This is the flat hand on which a robot carries a wet 300 mm wafer or a teaching disc; allow 1 kg. The wafer's centre is the datum. The wafer rests on four plastic edge guides, whose ledges stand 3.5 mm above the hand's top face. They have M2 threads on their undersides at x ±42.75, y ±150 and x ±58.75, y ±144.5. At y = 275 the hand hangs under a bar, 36 mm deep, with a 4 mm pivot hole and M4 threads 36 mm to either side; its heading must be adjustable by 3° either way. A second hand runs above, 21.5 mm from underside to underside, and the guides stand 9.5 mm high. The hand passes a gate 166 mm wide. Water must drain off it and must not touch the wafer's middle; slurry and dilute cleaners wet it constantly. We need 400 a year.

With 21.5 mm between hands and 9.5 mm of guides, a 6 mm plate leaves 6 mm of air. It is milled from ground 6061 plate, hard anodised against slurry and coated with PTFE to shed water.

On PTFE, water can still stand about 4.4 mm deep, and the ledges are only 3.5 mm high. So the middle is sunk 3 mm, which puts the wafer 6.5 mm above it. At full thickness the side rails and the ends would lie only 3.5 mm under the wafer; water standing on them would be 0.9 mm too deep, and could touch it as near as 48.5 mm from its centre. So they too are sunk, by 1.5 mm everywhere within 145 mm of the wafer's centre; that leaves 5 mm under the wafer, 0.6 mm more than the water's depth, and clears the guides' seats. Beyond that circle, water can still touch the wafer's outermost 5 mm, but not its middle. Whether drops still reach the wafer is to be tested. A slot, 260 × 10 mm, and two windows let the water through.

What remains is an open frame 125 mm wide: two 14 mm rails, a blade, and cross pieces under the guides. At 1 kg the weakest section, where the sunk middle ends, sees about 10 MPa. The shank widens from 72 to 100 mm toward the bar.

A dowel pressed in at y = 275 is the pivot. Two 9 mm slots let the heading swing 4° either way before the screws clamp it, and the clamped faces are kept free of PTFE so that they grip. Guide screws sit in recesses from below.

CAD program (build123d, mm):

```python
"""Hand. An open frame about the wafer's centre: two rails, a slotted blade and two cross pieces that carry the guides."""

import math
from build123d import *

CLEARANCE = {2: 2.4, 2.5: 2.9, 3: 3.4, 4: 4.5, 5: 5.5, 6: 6.6}
PRESS = 0.025
BAR_W = 36
SHANK_W, SHANK_NECK_W, HAND_SCREW_X, HEADING_SLOT, HAND_DOWEL_IN = 100, 72, 36, 9, 3.5
HAND_T = 6
HAND_W = 125
HAND_R = 160
BLADE_W, HAND_RAIL_W, HAND_SLOT_W, HAND_NOTCH_R, HAND_NOTCH_DEPTH, WINDOW_R = 56, 14, 10, 24, 18, 141
HAND_L, HAND_SLOT_L, HAND_DISH = 275, 260, 3  # wafer centre to pivot; drain slot; sunk floor
HAND_SINK, HAND_SINK_R = 1.5, 145  # rails and ends, sunk as far out as the guides' seats allow
GUIDE_POST_W, GUIDE_POST_XS, GUIDE_SCREW_R, GUIDE_RECESS = 7.5, (42.75, 58.75), 156, (5.5, 4)
UP = (0, 0, 1)
STAND, HANG = (Align.CENTER, Align.CENTER, Align.MIN), (Align.CENTER, Align.CENTER, Align.MAX)
CUT = Mode.SUBTRACT


def corners(width, depth, centre=(0, 0)):
    return [(centre[0] + i * width / 2, centre[1] + j * depth / 2) for i in (-1, 1) for j in (-1, 1)]


def moved(points, by):
    return [(x + by[0], y + by[1]) for x, y in points]


def seat(point, way):
    """A place on a face, with its z pointing out of the metal."""
    return Location(Plane(origin=point, z_dir=way))


def on(points, z, way=UP):
    return [seat((x, y, z), way) for x, y in points]


HAND_HOLES = [(side * HAND_SCREW_X, 0) for side in (-1, 1)]
HEADING_SLOTS = moved(HAND_HOLES, (0, HAND_L))
GUIDE_HOLES = [(x, -math.sqrt(GUIDE_SCREW_R**2 - x**2)) for x in GUIDE_POST_XS]
HAND_GUIDE_HOLES = [(i * x, j * y) for x, y in GUIDE_HOLES for i in (-1, 1) for j in (-1, 1)]


def disc(d, z0, z1, at=((0, 0),), mode=Mode.ADD):
    with Locations(*[(x, y, z0) for x, y in at]):
        Cylinder(d / 2, z1 - z0, align=STAND, mode=mode)


def pad(outline, z0, z1, mode=Mode.ADD):
    extrude(Pos(0, 0, z0) * outline, z1 - z0, dir=UP, mode=mode)


def rounded(size, radius, centre=(0, 0)):
    with BuildSketch() as outline, Locations(centre):
        RectangleRounded(*size, radius)
    return outline.sketch


def oblong(size, at=((0, 0),), angle=0):
    with BuildSketch() as outline, Locations(*at):
        SlotOverall(*size, rotation=angle)
    return outline.sketch


def drill(seats, d, depth, point=False):
    with Locations(*seats):
        Cylinder(d / 2, depth, align=HANG, mode=CUT)
        if point:
            with Locations((0, 0, -depth)):
                Cone(0, d / 2, 0.3 * d, align=HANG, mode=CUT)


HAND_WINDOW_W = (HAND_W - BLADE_W) / 2 - HAND_RAIL_W


def hand_dish():
    return rounded((BLADE_W + HAND_WINDOW_W, HAND_SLOT_L - 3 * HAND_SLOT_W), 7)


def guide_recesses():
    return oblong((16 + GUIDE_RECESS[0], GUIDE_RECESS[0]), [(x, y + math.copysign(8, y)) for x, y in HAND_GUIDE_HOLES], 90)


gap_x, gap_w, heel = sum(GUIDE_POST_XS) / 2, GUIDE_POST_XS[1] - GUIDE_POST_XS[0] - GUIDE_POST_W, HAND_L + BAR_W / 2
with BuildPart() as hand:
    with BuildSketch() as outline:
        Circle(HAND_R)
        Rectangle(HAND_W, 2 * HAND_R, mode=Mode.INTERSECT)
        # The shank widens toward its root
        Polygon((SHANK_NECK_W / 2, WINDOW_R), (SHANK_W / 2, heel), (-SHANK_W / 2, heel), (-SHANK_NECK_W / 2, WINDOW_R), align=None)
        fillet([v for v in outline.vertices() if abs(v.X) < BLADE_W and v.Y > 0], 5)
        with Locations((0, HAND_NOTCH_DEPTH - HAND_NOTCH_R - HAND_R)):
            Circle(HAND_NOTCH_R, mode=CUT)
        with Locations(*corners(2 * gap_x, 2 * HAND_R)):
            SlotOverall(28, gap_w, rotation=90, mode=CUT)
        SlotOverall(HAND_SLOT_L, HAND_SLOT_W, rotation=90, mode=CUT)
    extrude(amount=HAND_T)
    with BuildSketch() as windows:
        with GridLocations(BLADE_W + HAND_WINDOW_W, 0, 2, 1):
            Rectangle(HAND_WINDOW_W, 2 * HAND_R)
        Circle(WINDOW_R, mode=Mode.INTERSECT)
        fillet(windows.vertices(), 3.5)
    extrude(amount=HAND_T, mode=CUT)
    pad(hand_dish(), HAND_T - HAND_DISH, HAND_T, CUT)
    disc(2 * HAND_SINK_R, HAND_T - HAND_SINK, HAND_T, mode=CUT)  # keeps water that stands on rails and ends off the wafer
    pad(guide_recesses(), 0, GUIDE_RECESS[1], CUT)
    disc(CLEARANCE[2], 0, HAND_T, HAND_GUIDE_HOLES, CUT)
    # The hand swings about a dowel, and is clamped through two slots; both faces of this root are kept free of PTFE
    drill(on([(0, HAND_L)], HAND_T), 4 - PRESS, HAND_DOWEL_IN + 0.5, point=True)
    pad(oblong((HEADING_SLOT, CLEARANCE[4]), HEADING_SLOTS, 90), 0, HAND_T, CUT)

result = hand.part
```
